- Job: cover the infrared receiver on a toy robot's belt, hold it in place, and let 38 kHz remote signals in. It should look black.
- Datum: the lowest point of the belt's window, and the plane of two pads behind it.
- Window: 15.8 mm high, tapering downward; 7.6 wide near the foot, 11.2 at 11 up, 9.6 at the top, with rounded corners.
- The belt's face lies 8.8 mm in front of the pads. The cover must stand proud of it, to be seen from the sides.
- Pads: at 8.6 mm either side of centre, 10 up. From each a 2.0 mm stud points 4.3 mm into the body.
- Receiver: 6.2 wide, 7 high and 3.8 deep, centred 9 up; its eye is 4 across and stands 1.4 forward. It goes in from behind.
- Indoor toy, dropped and knocked. 100,000 a year.

The cover must look black yet pass infrared, and it takes knocks, so it is polycarbonate with an infrared-passing dye, moulded in a polished tool.

It is a cup that fills the window with 0.1 mm to spare at its base. The sides are 1.2 mm thick there and the front is 1.4. The front stands 10.6 mm ahead of the pads, 1.8 proud of the belt, and its edge is rounded over the last 2 mm.

Two tabs, 2 mm thick, reach out behind the window's edge. Their 2.15 mm holes go over the studs, and as they are wider than the window the cup can't be pulled out forward. The 2.3 mm of stud that stands past each tab is melted into a head 3.4 mm across and 0.8 high, so that a knock can't push the cup in.

Inside, two cheeks guide the receiver's sides, 6.5 mm apart at the open end and 6.45 at the ledges. Two ledges, 4.6 mm apart, stop its face 2.4 mm in from the open end and leave room for the 4 mm eye between them. A drop of hot melt keeps it there.

Two things set the cheeks' place. Such moulded packages vary by about 0.2 either way, so a receiver may be 6.4 mm wide, and the cheeks' draft narrows their gap toward the front. Cheeks that start 3.13 mm off centre would close in to 6.21 at the ledges, and a wide receiver would jam; from 3.25 they leave it 0.05 to spare. At the open end each cheek ends 4.2 mm off centre. At 4.5 its lower outer corner would break out through the cup's tapering side near the front by nearly 0.2 mm; at 4.2 it stays about 0.1 inside.

The model, in CadQuery:

```python
"""Belt dome. A cup of plastic that passes infrared, with cheeks and ledges for the receiver.

X is across, Y up and Z forward. The window's lowest point is at Y = 97.
Z = 0 is the cup's open end, 2 mm behind the plane of the pads.
"""

import math
import cadquery as cq

BORE_DRAFT = 0.6
STUD_D = 2.0
TAB_T = 2.0
DOME, DOME_Y = [(0, 97), (3.8, 97.6, 2.4), (5.6, 108, 3), (4.8, 112.8, 2.2), (0, 112.8)], 29.2
DOME_STUDS, DOME_TAB_Y, RECEIVER_Z, RECEIVER_SUNK = [(8.6, 107), (-8.6, 107)], 16.6, 106, 2.4


def lean(degrees):
    return math.tan(math.radians(degrees))


def whole(half):
    """An outline that is the same left and right, from its right half, which begins and ends on the centre line."""
    low, high = ([half[k]] * (half[k][1] != half[n][1]) for k, n in ((0, 1), (-1, -2)))
    return low + half[1:-1] + high + [(-p[0], *p[1:]) for p in reversed(half[1:-1])]


def inset(outline, by):
    """The outline moved inward. A third number at a corner is how far back from it the corner is rounded."""
    corners = [cq.Vector(p[0], p[1]) for p in outline]
    turn = math.copysign(1, sum(a.x * b.y - b.x * a.y for a, b in zip(corners, corners[1:] + corners[:1])))
    out = []
    for k, p in enumerate(corners):
        a, b = (cq.Vector(-d.y, d.x).normalized() * turn for d in (p - corners[k - 1], corners[(k + 1) % len(corners)] - p))
        q = p + (a + b) * (by / (1 + a.dot(b)))
        out.append((q.x, q.y, *outline[k][2:]))
    return out


def wire(outline, z):
    corners, edges, ends = [cq.Vector(p[0], p[1], z) for p in outline], [], []
    backs = [p[2] if len(p) > 2 else 0 for p in outline]
    for k, p in enumerate(corners):
        sides = [(corners[n] - p, backs[n]) for n in (k - 1, (k + 1) % len(corners))]
        ends.append([p + d * min(backs[k] / d.Length, 0.96 * backs[k] / (backs[k] + other or 1)) for d, other in sides])
    for k, p in enumerate(corners):
        if len(outline[k]) > 2:
            edges.append(cq.Edge.makeBezier([ends[k][0], p, ends[k][1]]))
        edges.append(cq.Edge.makeLine(ends[k][1], ends[(k + 1) % len(corners)][0]))
    return cq.Wire.assembleEdges(edges)


def prism(outline, z0, z1, draft, at=None):
    """An outline drawn from z0 to z1, true to size at one height. Positive draft narrows it upward."""
    at = z0 if at is None else at
    wires = [wire(inset(outline, (z - at) * lean(draft)), z) for z in (z0, z1)]
    return cq.Workplane(obj=cq.Solid.makeLoft(wires, True))


def rect(x0, x1, y0, y1):
    return [(x0, y0), (x1, y0), (x1, y1), (x0, y1)]


edge, top = inset(whole(DOME), 0.1), DOME_Y - DOME_TAB_Y
crown = cq.Solid.makeLoft(
    [wire(inset(edge, (top - 2) * lean(BORE_DRAFT) + by), z) for by, z in ((0, top - 2), (0.35, top - 0.8), (1.4, top))]
)

stud_x, stud_y = DOME_STUDS[0]
tab = (
    cq.Workplane("XY")
    .polyline(rect(stud_x / 2, stud_x + 2.4, stud_y - 2.1, stud_y + 2.1))
    .close()
    .extrude(TAB_T)
)
stud_holes = (
    cq.Workplane("XY", origin=(0, 0, -1))
    .pushPoints(DOME_STUDS)
    .circle((STUD_D + 0.15) / 2)
    .extrude(TAB_T + 1.5)
)

cavity = prism(inset(edge, 1.2), -1, top - 1.4, 1, at=0)
cheek = prism(rect(3.25, 4.2, RECEIVER_Z - 2.5, RECEIVER_Z + 2.5), 0, top - 1.2, -BORE_DRAFT)
ledge = prism(rect(2.3, 3.6, RECEIVER_Z - 0.5, RECEIVER_Z + 0.5), RECEIVER_SUNK, top - 1.2, -BORE_DRAFT)

result = (
    prism(edge, 0, top - 2, BORE_DRAFT)
    .union(cq.Workplane(obj=crown))
    .union(tab)
    .union(tab.mirror("YZ"))
    .cut(stud_holes)
    .cut(cavity)
    .union(cheek)
    .union(cheek.mirror("YZ"))
    .union(ledge)
    .union(ledge.mirror("YZ"))
)
```
